This is the leading edge of a log grapple's clamp, joining two claw tips that stand 451 mm apart and are rounded at a radius of 11 mm. An 8 mm curved plate behind it fills the space between the claws and is welded to it along its length. When the clamp closes with the grapple tipped forward, the edge scrapes over soil and stones and pushes in under the wood. Logs lie parallel to it and can press on it with up to 7 kN, spread along its length. Make 200 a year.

The edge must slide under bark without cutting it and survive stones, which suits a round bar. A length of 20 mm S355 bar is sawn to 451 mm. Its radius of 10 mm keeps it 1 mm inside the claws' rounded tips, so the tips meet the ground first. With square ends, the bar couldn't be welded properly round its front: a 4 mm fillet needs 4 mm of claw beside the bar, and there is only 1 mm. Both ends therefore have a chamfer of 5 mm at 45°, to be filled with weld flush with the bar, which keeps the end welds sheltered too.

Alone, with its ends welded 5 mm deep all round, the bar would see 7,000 × 451 / 12 / 736 = 357 MPa there, which is just past yield. It therefore relies on the plate welded behind it to share the load. In return it gives that plate a thick edge, where 8 mm of bare plate would soon be dented.

The part in FreeCAD (millimetres):

```python
"""Tip bar."""

import FreeCAD as App
import Part
from FreeCAD import Vector
from math import cos, radians, sin

WIDTH = 800
SOLE_W = 84
FRAME_X = (WIDTH - SOLE_W) / 2
SLEEVE_L = 88
ARM_T = 15
FORK_GAP = SLEEVE_L + 2
ARM_OUT = FRAME_X + FORK_GAP / 2 + ARM_T
CRANK_ANGLE, CRANK_R, CRANK_K, CRANK_LINES = 27, 45, 0.43, (214, 604)
TIP_BAR_D = 20
TIP_BAR_CHAMFER = 5  # filled with weld flush with the bar, as the claws leave no room for a fillet
CRANK_ALLOWANCE = radians(CRANK_ANGLE) * (CRANK_R + CRANK_K * ARM_T)
SLANT_L = CRANK_LINES[1] - CRANK_LINES[0] - CRANK_ALLOWANCE
CRANK_IN = (2 * CRANK_R + ARM_T) * (1 - cos(radians(CRANK_ANGLE))) + SLANT_L * sin(radians(CRANK_ANGLE))
CLAW_GAP = 2 * (ARM_OUT - CRANK_IN - ARM_T)

bar = Part.makeCylinder(TIP_BAR_D / 2, CLAW_GAP, Vector(0, 0, -CLAW_GAP / 2))
ends = [e for e in bar.Edges if isinstance(e.Curve, Part.Circle)]
bar = bar.makeChamfer(TIP_BAR_CHAMFER, ends)

result = bar
Part.show(result)
```
